A pair of uprights carries the back panel and backpack of an exoskeleton above its pelvis frame. Two a year, 45 mm each side of the middle.

Heights y are from the hip axis along the back, x is forward.

- Pelvis frame: seat facing back at x = -202, M6 threads at y 30 and 54.
- Belt: one M5 screw passes through at y = 128, against a block that sits at x = -202.
- Back panel: its back at x = -270, from y 280 up; M5 screws pass through at y 330 and 560.
- Backpack: its front at x = -290, on the same M5 screws.
- Load: the wearer's trunk leaning back, 180 N at y = 450 over the pair.
- The uprights may not be wider than 22 mm.

Panel and backpack are 20 mm apart, and the upright lies between them. A 20 mm square bar fills that gap, gives flat seats on both sides and needs no welding.

It steps back 68 mm between its two seats, through two 45 degree bends of 60 mm radius. The upper bend ends at y = 278, just below the panel, so the panel lies on straight bar. The lower one starts at 160, clear of the belt's screw.

Each stay takes 90 N at 396 mm above the upper foot screw, or 36 N m. Through the 6.6 mm hole there, the section modulus is 13.4 x 20² / 6 = 893 mm³, so the stress is 40 MPa. 6061-T6 yields near 275.

Bar in the T6 state might crack at this radius, so it is bent in the T4 state and then aged. The five holes are drilled afterwards in a jig, because bending would shift them.

The model, in build123d:

```python
"""Back stay."""

import math
from collections import namedtuple
from build123d import *

STAY = 20
STAY_WIDTH = 20
STAY_BEND = 60
STAY_PATH = [(-212, 12), (-212, 185), (-280, 253), (-280, 570)]
STAY_FOOT_SCREWS, BELT_AT, FRAME_SCREWS = (30, 54), 128, (330, 560)
YOKE_SEAT, PANEL_BACK = STAY_PATH[0][0] + STAY / 2, STAY_PATH[-1][0] + STAY / 2
UP = (Align.CENTER, Align.CENTER, Align.MIN)
X = Vector(1, 0, 0)
LEAD_IN = 0.4
PITCH = {3: 0.5, 4: 0.7, 5: 0.8, 6: 1, 8: 1.25}
Holes = namedtuple("Holes", "kind d depth way points")  # kind: drill, ream and tap (through), blind ream, blind tap, flat (bottomed), sink (90 degrees)
Band = namedtuple("Band", "start heading moves thickness")  # the middle line of a bent strip: lengths, and (angle, radius) turns to the left


def polar(radius, angle):
    return Vector(radius * math.cos(math.radians(angle)), radius * math.sin(math.radians(angle)))


def facing(point, way):
    return Plane(point, z_dir=way).location


def cut_holes(patterns):
    for kind, d, depth, way, points in patterns:
        with Locations(*[facing(p, way) for p in points]):
            if kind == "sink":
                Cone(d / 2, 0.5, d / 2 - 0.5, align=UP, mode=Mode.SUBTRACT)
            else:
                Cylinder(d / 2, depth, align=UP, mode=Mode.SUBTRACT)
            if "ream" in kind:
                Cone(d / 2 + LEAD_IN, d / 2 - LEAD_IN, 2 * LEAD_IN, align=UP, mode=Mode.SUBTRACT)
            if kind == "blind tap":
                Cylinder(round(d - PITCH[d], 1) / 2, depth + 2 * PITCH[d], align=UP, mode=Mode.SUBTRACT)


def band_through(corners, thickness):
    """The band along corners (x, y, radius), from the first point to the last."""
    legs = [Vector(*b[:2]) - Vector(*a[:2]) for a, b in zip(corners, corners[1:])]
    headings = [math.degrees(math.atan2(leg.Y, leg.X)) for leg in legs]
    moves = [legs[0].length]
    for corner, leg, before, after in zip(corners[1:], legs[1:], headings, headings[1:]):
        angle = (after - before + 180) % 360 - 180
        setback = corner[2] * math.tan(math.radians(abs(angle)) / 2)
        moves[-1:] = [moves[-1] - setback, (angle, corner[2]), leg.length - setback]
    return Band(corners[0][:2], headings[0], [move for move in moves if isinstance(move, tuple) or move > 0.001], thickness)


def stretches(band):
    """Each straight or turn of a band, with the point and heading at its start, middle and end."""
    point, heading = Vector(*band.start), band.heading
    for move in band.moves:
        if isinstance(move, tuple):
            angle, radius = move
            side = math.copysign(90, angle)
            centre = point + polar(radius, heading + side)
            marks = [(centre - polar(radius, heading + side + angle * f), heading + angle * f) for f in (0, 0.5, 1)]
        else:
            marks = [(point + polar(move * f, heading), heading) for f in (0, 0.5, 1)]
        yield move, marks
        point, heading = marks[-1]


def bent(band, width):
    """The band as a solid, its width along z."""
    with BuildPart(mode=Mode.PRIVATE) as strip:
        with BuildSketch():
            with BuildLine():
                ends = []
                for side in (90, -90):
                    runs = [(move, [p + polar(band.thickness / 2, h + side) for p, h in marks]) for move, marks in stretches(band)]
                    for move, points in runs:
                        ThreePointArc(*points) if isinstance(move, tuple) else Line(points[0], points[2])
                    ends.append((runs[0][1][0], runs[-1][1][2]))
                for pair in zip(*ends):
                    Line(*pair)
            make_face()
        extrude(amount=width / 2, both=True)
    return strip.part


STAY_BAND = band_through([STAY_PATH[0], *[(*p, STAY_BEND) for p in STAY_PATH[1:-1]], STAY_PATH[-1]], STAY)
STAY_HOLES = [Holes("drill", d, STAY, -X, [(face, y, 0) for y in heights]) for d, face, heights in ((6.6, YOKE_SEAT, STAY_FOOT_SCREWS), (5.5, YOKE_SEAT, [BELT_AT]), (5.5, PANEL_BACK, FRAME_SCREWS))]

with BuildPart() as stay:
    add(bent(STAY_BAND, STAY_WIDTH))
    cut_holes(STAY_HOLES)

result = stay.part
```
